- Drives the lift chain of a server lifter, in both directions.
- Chain 06B: pitch 9.525 mm, rollers 6.35 mm, 5.72 mm between inner plates, plates 8.2 mm high.
- The shaft turns at 27.5 rpm and the chain should run at about 70 mm/s.
- Shaft: 20 mm, with a round-ended key 6 mm wide and 22 mm long that stands 2.5 mm above it. The key's middle is 2 mm from the chain's centre plane.
- Room: between two plates 40 mm apart, with the chain midway.
- Chain pull: 1.7 kN in normal lifting, 2.0 kN when the overload switch opens. The chain wraps about 166 degrees.
- Must not wander along the shaft.
- Intermittent duty, indoors, light oil on the chain.
- One in each lifter, 800 a year.

70 mm/s at 27.5 rpm is 153 mm a turn, which is 16 pitches, so it has 16 teeth on a pitch radius of 24.4 mm. The teeth are 5.3 mm wide and thin by 1.2 mm a side toward the tips, so the chain finds its way on.

The hub is 37 mm in diameter, which leaves 1.3 mm under the middle of the chain's plates. It is 36 mm long, extends equally to both sides and clears the plates by 2 mm each.

At 2.0 kN the torque is 49 N m, or 4.9 kN on the key. Over its straight 16 mm and 2.5 mm height that is 122 MPa, which suits C45. An M6 set screw through the 5.7 mm of hub above the keyway bears on the key and stops the sprocket from wandering.

It is turned from bar, the teeth are milled and hardened, the keyway is broached and the bore ground, and it is blackened.

The part in CadQuery (millimetres):

```python
"""Lift sprocket."""

from math import acos, cos, degrees, pi, radians, sin
import cadquery as cq

CHAIN_06B = (9.525, 6.35, 5.72, 8.2, 13.5, 5.3)
LIFT_TEETH, SEAT_PLAY = 16, 0.1
IDLER_GAP = 40
CHEEK_Y = IDLER_GAP / 2
HUB_END = 22
HUB_D = 37
SHAFT_D = 20
KEY = (6, 22, 2.5, 2.8)  # DIN 6885: width, length, height above the shaft, depth in the hub
KEY_PLAY = 0.05
SET_SCREW_AT = 11
SIDES = (-1, 1)


def polar(radius, angle):
    return cq.Vector(radius * cos(radians(angle)), radius * sin(radians(angle)), 0)


def both(half):
    """The whole outline from its half."""
    return [*half, *[(u, -v) for u, v in reversed(half) if v]]


def pitch_radius(teeth, chain):
    return chain[0] / 2 / sin(pi / teeth)


def tip_radius(teeth, chain):
    return round(pitch_radius(teeth, chain) + 0.35 * chain[1], 1)


def tooth_outline(teeth, chain):
    """Roller seats, with flanks struck from the neighbouring seats."""
    r, tip, seat, step = pitch_radius(teeth, chain), tip_radius(teeth, chain), chain[1] / 2 + SEAT_PLAY, 360 / teeth
    flank = chain[0] - seat
    land = step - degrees(acos((r * r + tip * tip - flank * flank) / (2 * r * tip)))
    start = polar(tip, -land)
    outline = cq.Workplane("XY").moveTo(start.x, start.y)
    for a in (k * step for k in range(teeth)):
        before, after = (polar(r, a) + (polar(r, a + s * step) - polar(r, a)) * (seat / chain[0]) for s in SIDES)
        outline = (
            outline.radiusArc(before, -flank)
            .threePointArc(polar(r - seat, a), after)
            .radiusArc(polar(tip, a + land), -flank)
            .radiusArc(polar(tip, a + step - land), -tip)
        )
    return outline.close()


def sprocket_blank(teeth, chain):
    """The teeth thin by 0.13 pitches a side toward their tips, as ISO 606 has it."""
    tip, half = 2 * tip_radius(teeth, chain), chain[5] / 2
    hub_end = CHEEK_Y - 2
    profile = both([
        (SHAFT_D, -hub_end),
        (HUB_D, -hub_end),
        (HUB_D, -half),
        (tip - round(chain[0]), -half),
        (tip, round(0.13 * chain[0], 1) - half),
    ])
    return (
        cq.Workplane("XZ")
        .polyline([(d / 2, z) for d, z in profile])
        .close()
        .revolve(360, (0, 0, 0), (0, 1, 0))
    )


teeth = tooth_outline(LIFT_TEETH, CHAIN_06B).extrude(HUB_END, both=True)
keyway = cq.Workplane("XY").box(
    SHAFT_D / 2 + KEY[3], KEY[0] + KEY_PLAY, 2 * HUB_END + 2, centered=(False, True, True)
)
set_screw = cq.Workplane("YZ", origin=(0, 0, SET_SCREW_AT)).circle(6 / 2).extrude(HUB_D / 2 + 1)

result = sprocket_blank(LIFT_TEETH, CHAIN_06B).intersect(teeth).cut(keyway).cut(set_screw)
```
